A pressure sensor sits in a small oven at 80 °C, and this is the oven's wall. Heights start at the shoulder of the oven floor on which it stands.

The floor's spigot is 59.6 mm across and 7.5 mm high. The lid's shoulder is at 51.0, with a 59.6 mm spigot reaching 1.2 mm down. Two M3 screws on a 27 mm radius run up inside and pull lid and floor together on the wall. The sensor within is 49 mm across and must not be touched.

A self-adhesive foil heater, 24 mm high and made to length, goes round the outside from 3.5 to 27.5. A thermistor and a cut-out are stuck on above it. Up to 5.5 W flows from the heater toward the lid, and the wall should be near one temperature all over. Foam surrounds it, so the outside may not exceed 66 mm. 1,500 a year.

Even temperature calls for a good conductor, so the can is aluminium 6061-T6, turned from tube or bar.

The bore is 60 mm. It slips over both spigots with 0.2 mm a side and leaves 1.5 mm beside the M3 screws. The outside is 65 mm, which makes the wall 2.5 mm and its section 491 mm². From the heater's upper edge to the lid is 23.5 mm, so 5.5 W drops 5.5 × 0.0235 / (167 × 491e-6) = 1.6 K at most.

The length of 51 mm is the distance between the two shoulders, and the faced ends take the pull of the screws squarely. The outside is a plain cylinder, so that heater and sensors bond over their whole area. Both ends of the bore have a 0.3 mm chamfer to find the spigots.

The part in build123d (millimetres):

```python
"""Oven can."""

from build123d import *

EDGE = 0.3  # chamfer at both ends of the bore
BASE_Z = 49
BASE_T = 3
SLEEVE_Z = BASE_Z + BASE_T
SLEEVE_H = 64.5
DIVIDER_Z = SLEEVE_Z + SLEEVE_H
FOAM_T = 5
FLOOR_Z = SLEEVE_Z + FOAM_T
FLOOR_RIM = 1.5
CAN_D = 65
CAN_BORE = 60
LID_T, LID_SPIGOT = 3.2, 1.2
LID_TOP = DIVIDER_Z - FOAM_T
CAN_Z = FLOOR_Z + FLOOR_RIM
CAN_H = LID_TOP - LID_T + LID_SPIGOT - CAN_Z


def section(*corners):
    """Half section of a round piece, from (diameter, height) corners."""
    with BuildSketch(Plane.XZ) as sketch:
        Polygon(*[(d / 2, z) for d, z in corners], align=None)
    return sketch.sketch


def ring(outer, bore, height, z=0):
    return section((bore, z), (outer, z), (outer, z + height), (bore, z + height))


def rims(part, *places):
    """The circular edges at (diameter, height)."""
    return [e for e in part.edges().filter_by(GeomType.CIRCLE)
            if any(abs(2 * e.radius - d) + abs(e.arc_center.Z - z) < 1e-3 for d, z in places)]


with BuildPart() as can:
    revolve(ring(CAN_D, CAN_BORE, CAN_H))
    chamfer(rims(can, (CAN_BORE, 0), (CAN_BORE, CAN_H)), EDGE)

result = can.part
```
